On a toy truck's 2 mm plywood deck sits a battery holder that children press cells into. The deck spans 69 mm between its side walls and is too thin to hold a screw by itself. A part under it must stiffen it and give the holder's screws something to bite.
- The deck has two slots, 8.3 mm long across the truck and 2.2 mm wide, centred 13 mm either side of the middle.
- Above them the holder's floor, 1.4 mm thick, has 2.4 mm holes. The holder is 32 mm wide along the truck.
- The screws are 2 × 6 mm tapping screws, driven from above.
- A finger presses with up to 20 N.
- Below is a dust bin with moving air: stay within 12 mm of the deck's underside.
- 20,000 a year.

A strip of the same 2 mm plywood, stood on edge, answers both needs, and the laser cuts it with the other panels.

It is 44 mm long and 7 mm deep, within the 12 mm allowed. Its second moment is 2 × 7³ ÷ 12 = 57 mm⁴, against 32 × 2³ ÷ 12 = 21 mm⁴ for the strip of deck under the holder. The middle of the span, where the cells are pressed in, is therefore much stiffer.

Two 8 mm tabs enter the deck's slots and end 0.3 mm under its upper face, so the screws pull holder, deck and rib tight. The screw loses 1.4 mm in the holder's floor and reaches 4.6 mm below the deck's top. A slit 1.3 mm wide runs 0.6 mm deeper than that, and 3.8 mm of wood remains beneath it. The lower corners are rounded.

The part in OpenSCAD (millimetres):

```openscad
// Deck rib. Flat: y up from the deck's underside. It stiffens the deck, and its slit tabs take the holder's screws.

$fn = 96;

T = 2;
CORNER_R = 2.5;
TAB = 8;
TAB_UNDER = 0.3;            // the tab ends under the face, so that the head clamps the thinnest sheet too
TAB_LEAD = 0.6;             // its corners are cut off, to find the slot
SLIT_W = 1.3;
SLIT_ROOM = 0.6;
LONG = 6;
HOLDER_FLOOR = 1.4;
HOLDER_SCREW_X = 13;
DECK_RIB_L = 44;
DECK_RIB_H = 7;
EPS = 0.01;

// A tab on the edge at the origin, pointing along +x.
module tab(length = TAB, through = T) {
    tip = through - TAB_UNDER;
    half = length / 2;
    polygon([
        [-EPS, -half], [tip - TAB_LEAD, -half], [tip, TAB_LEAD - half],
        [tip, half - TAB_LEAD], [tip - TAB_LEAD, half], [-EPS, half]
    ]);
}

// The slit for a tab's screw, open at the tab's tip.
module slit(screw = LONG, through = T) {
    translate([through - screw - SLIT_ROOM, -SLIT_W / 2])
        square([screw + SLIT_ROOM, SLIT_W]);
}

module both(x, y) {
    for (side = [-1, 1])
        translate([side * x, y]) children();
}

module rib() {
    hull() {
        translate([-DECK_RIB_L / 2, CORNER_R - DECK_RIB_H])
            square([DECK_RIB_L, DECK_RIB_H - CORNER_R]);
        both(DECK_RIB_L / 2 - CORNER_R, CORNER_R - DECK_RIB_H)
            circle(CORNER_R);
    }
}

linear_extrude(T)
    difference() {
        union() {
            rib();
            both(HOLDER_SCREW_X, 0) rotate(90) tab();
        }
        both(HOLDER_SCREW_X, 0) rotate(90) slit(screw = LONG - HOLDER_FLOOR);
    }
```
